We need the straight member between elbow and wrist of a collaborative robot arm. Every gram here loads the shoulder.

Take the wrist-side shoulder as z = 0. The elbow-side shoulder faces it at z = 267.6. From each shoulder an aluminium spigot of Ø69.8 reaches 20 mm inward. Cross pins of Ø4 go through the member into the spigots: one at z = 8, at 0°, and two at z = 259.6, at 0° and 180°. Wires run inside the hollow spigots.

The worst load is the elbow motor's peak, 150 N m, in bending or twist. The outside may not exceed Ø80, and a fabric wrap is strapped round it, so it should be smooth. The arm works indoors. Volume: 2,500 a year.

The spigots go inside, so the bore is Ø70, which leaves 0.1 mm a side for epoxy. That makes the wall the main choice. With 2.5 mm, outside Ø75, a moment of 150 N m gives about 15 MPa, and perhaps three times that at the edge of a pin hole. 6061-T6 has ample reserve, and the tube weighs 0.41 kg.

Bonding spares the thin wall the heat and distortion of a weld. In twist, 150 N m loads each 20 mm lap at about 1 MPa. The pins fix the angle and back up the adhesive.

It is turned from tube to 267.6 mm long, with square ends that meet both shoulders. A 0.5 mm chamfer inside each mouth leads the spigot in, so that its edge does not scrape the epoxy away. Three Ø4 holes take the pins. The outside stays plain for the wrap.

The part in build123d (millimetres):

```python
"""Forearm tube."""

import math
from types import SimpleNamespace as Sizes
from build123d import *

FOREARM = 392.25
SHOULDER_OFFSET = 135.85
WRIST_STEP = 94.65
MINI_FIT = Sizes(name="Mini-Fit", peg=3, pegs=[(10.05, 0)], amps=13)  # with Plus contacts
NANO_FIT = Sizes(name="Nano-Fit", peg=1.7, pegs=[(8.43, -1.25), (8.43, 1.25)], amps=6)
LARGE = Sizes(
    name="Large", r=58, out=68, port=SHOULDER_OFFSET - 68, blend=26, rim=36,
    lip=3.5, gap=4.3, nose=0.6,  # seam: rim of the output flange, gap for a spanner 3 thick over the washers, seat of the slide ring
    slide=1, band_r=56, band=1.4,  # slide ring, and the seam band as moulded: about 2 % under it
    screw=4, ring_r=51, ring_n=12, ring_start=0, keyholes=[a for a in range(0, 360, 30) if a % 180], keyhole=8.6, twist=8, pilot_r=45, dish=(31, 3),
    cap=((-0.6, 49, 15), (-2.3, 57.3, 8.4), (-5.4, 61.8, 5.2), (-10.5, 63.6, 4)),  # sections: radius beyond r, height, slope
    post_r=49.5, posts=(45, 135, 225, 315), standoff=12,
    gear_front=-62, gear_back=-28, gear_r=55, gear_ring=22, spline_r=42.5, out_r=38.5, out_n=16, flex_r=31.75, wave=10, rollers=(36, 7),  # size 25
    stator_r=42.5, stack=13, winding=5.5, air_r=31.5, rotor_bore=25.5,
    shaft_r=15, shoulder_r=16.5, shaft_bore=12, wave_bore=14, tube_r=10, tube_bore=9,
    bearing=(30, 42, 7), tube_bearing=(20, 27, 4), seal=(30, 40, 4), inner_seal=(28, 35, 4), circlip=(28.6, 1.5, 3.5),
    slip_r=19, slip_n=3, slip_strip=0.4, slip_height=1.8,  # nested wave springs of the brake
    arms=3, star=(18.5, 5, 3),  # brake star: radius of its ring, root of an arm, fillet
    cup_r=46.5, tie_r=49.5, ties=(30, 120, 210, 300), window=(24, 42), bridge_z=24, board_r=53, board_hole=8, grip=2.5,
    pin_r=34, pin_at=90, disc_r=27, reader_r=24, reader_at=140, magnet_r=17, leads_at=255, notch=10,
    land=(24, 21.5, 30), fet_pitch=6, port_socket=15, tube_socket=(37, 180), motor_socket=19.5, brake_socket=((-30, 34), 0),
    bus=MINI_FIT, wrist_socket=(26, 120), motor_wire=(18, 11.7), lead_lengths=(54, 40),  # AWG and amps; motor and brake
    rated=105, peak=150,  # 1.4 and 2 N m of the motor through a gear of 75 %
)
SMALL = Sizes(
    name="Small", r=37.5, out=47.5, port=WRIST_STEP - 47.5, blend=17, rim=24,
    lip=2.5, gap=4.3, nose=0.6,
    slide=0.8, band_r=36, band=1.2,
    screw=3, ring_r=32, ring_n=8, ring_start=22.5, keyholes=[22.5 + a for a in range(0, 360, 45)], keyhole=6.8, twist=11, pilot_r=27, dish=(17, 1.5),
    cap=((-0.5, 39, 11), (-2, 48, 3), (-4.7, 53.3, 0.6), (-9.5, 55, 0)),
    post_r=29, posts=(60, 180, 300), standoff=10,
    gear_front=-43.5, gear_back=-20, gear_r=35, gear_ring=15, spline_r=25, out_r=22, out_n=8, flex_r=17.8, wave=6.5, rollers=(28, 5),  # size 14
    stator_r=25, stack=8, winding=4, air_r=17.5, rotor_bore=13,
    shaft_r=8.5, shoulder_r=9.75, shaft_bore=6.5, wave_bore=8, tube_r=6, tube_bore=5,
    bearing=(17, 26, 5), tube_bearing=(12, 18, 4), seal=(17, 25, 3), inner_seal=(16, 22, 3), circlip=(16.2, 1, 2.3),
    slip_r=11.5, slip_n=2, slip_strip=0.2, slip_height=1, arms=4, star=(11.5, 3.2, 2),
    cup_r=28.3, tie_r=29.7, ties=(45, 135, 225, 315), window=(16, 32), bridge_z=16, board_r=33, board_hole=5.5, grip=2.2,
    pin_r=20, pin_at=105, disc_r=15.8, reader_r=14.5, reader_at=50, magnet_r=11.5, leads_at=255, notch=6,
    land=(16.2, 12.8, 17), fet_pitch=4, port_socket=9.7, tube_socket=(24.5, 150), motor_socket=12.3, brake_socket=((19.5, 16.5), 180),
    bus=NANO_FIT, wrist_socket=None, motor_wire=(24, 2), lead_lengths=(51, 32),
    rated=11, peak=28,  # the limits of the gear
)
WALL = 3.2
LEAD = 0.5  # lead-in chamfers
BOND = 0.025
RETAINED = 0.012
CENTRED = 0.008
FLOATING = 0.005
WELL_FLOOR = 2
RING_LAND = 0.6
BOARD = 1.6
PAD = 1
for size in (LARGE, SMALL):  # heights through the module
    size.end = size.lip + size.gap - size.out
    size.nose_r = size.gear_r + 1
    size.mark_r = size.nose_r - 2
    size.seam = RING_LAND + size.gap + size.nose - 0.2
    size.seat_r, size.tube_seat_r = size.bearing[1] / 2 + RETAINED, size.tube_bearing[1] / 2 + RETAINED
    size.rear_seat_r, size.spigot_r = size.bearing[1] / 2 + FLOATING, size.stator_r + BOND - CENTRED
    size.gear_thread = 3 * size.screw - 2.5
    size.web = size.gear_back + size.seal[2] + 1
    size.rotor_z = size.web + size.bearing[2] + 2
    size.stack_z = size.rotor_z + 2
    size.rear_z = size.stack_z + size.stack + 3
    size.rear_top = size.rear_z + size.bearing[2]
    size.deck = size.rear_top + 1.5
    size.barrel_top = size.deck - 3.5
    size.star_z = size.deck + 6.5
    size.disc_top = size.deck + 14
    size.plate_z = size.deck + 16.5
    size.plate_top = size.plate_z + 3
    size.tube_end = size.deck + 24
    size.board_z = size.deck + 26.5
    size.land_top = size.board_z - 0.8 * PAD
    size.well_z = size.board_z + BOARD + size.standoff + WELL_FLOOR
    size.channel_r = (size.cup_r + size.r - WALL) / 2
FORE_R = 37.5
FORE_WALL = 2.5
BEND_END = 66
SLEEVE_RIM = 2.5
END_RIM = 9  # from the port of wrist 1 to the tube
CROSS_PIN, CROSS_PIN_IN = (4, 8), 8  # pins clock each glued lap and back it up, so far in from its mouth
FORE_LENGTH = FOREARM - SMALL.port - END_RIM - BEND_END - SLEEVE_RIM


def polar(r, angle, *z):
    return (r * math.cos(math.radians(angle)), r * math.sin(math.radians(angle)), *z)


def chamfered(corners):
    """Points (r, z) of an outline whose corners may carry a chamfer as a third number."""
    points = []
    for before, corner, after in zip(corners[-1:] + corners[:-1], corners, corners[1:] + corners[:1]):
        if len(corner) == 2:
            points.append(corner)
            continue
        for other in (before, after):
            share = corner[2] / math.dist(corner[:2], other[:2])
            points.append(tuple(c + (o - c) * share for c, o in zip(corner[:2], other[:2])))
    return points


def half_section(corners):
    with BuildSketch(Plane.XZ) as section:
        Polygon(*chamfered(corners), align=None)
    return section.sketch


def tube_profile(r, wall, length):
    return [(r - wall, 0, LEAD), (r, 0), (r, length), (r - wall, length, LEAD)]


def cross_holes(r, z, angles):
    """Mouths of radial holes, looking outward."""
    return [Plane(polar(r, angle, z), z_dir=polar(1, angle, 0)).location for angle in angles]


def tube_holes():
    return cross_holes(FORE_R, CROSS_PIN_IN, [0]) + cross_holes(FORE_R, FORE_LENGTH - CROSS_PIN_IN, [0, 180])


with BuildPart() as tube:
    revolve(half_section(tube_profile(FORE_R, FORE_WALL, FORE_LENGTH)), Axis.Z)
    with Locations(*tube_holes()):
        Hole(CROSS_PIN[0] / 2, 4)

result = tube.part
```
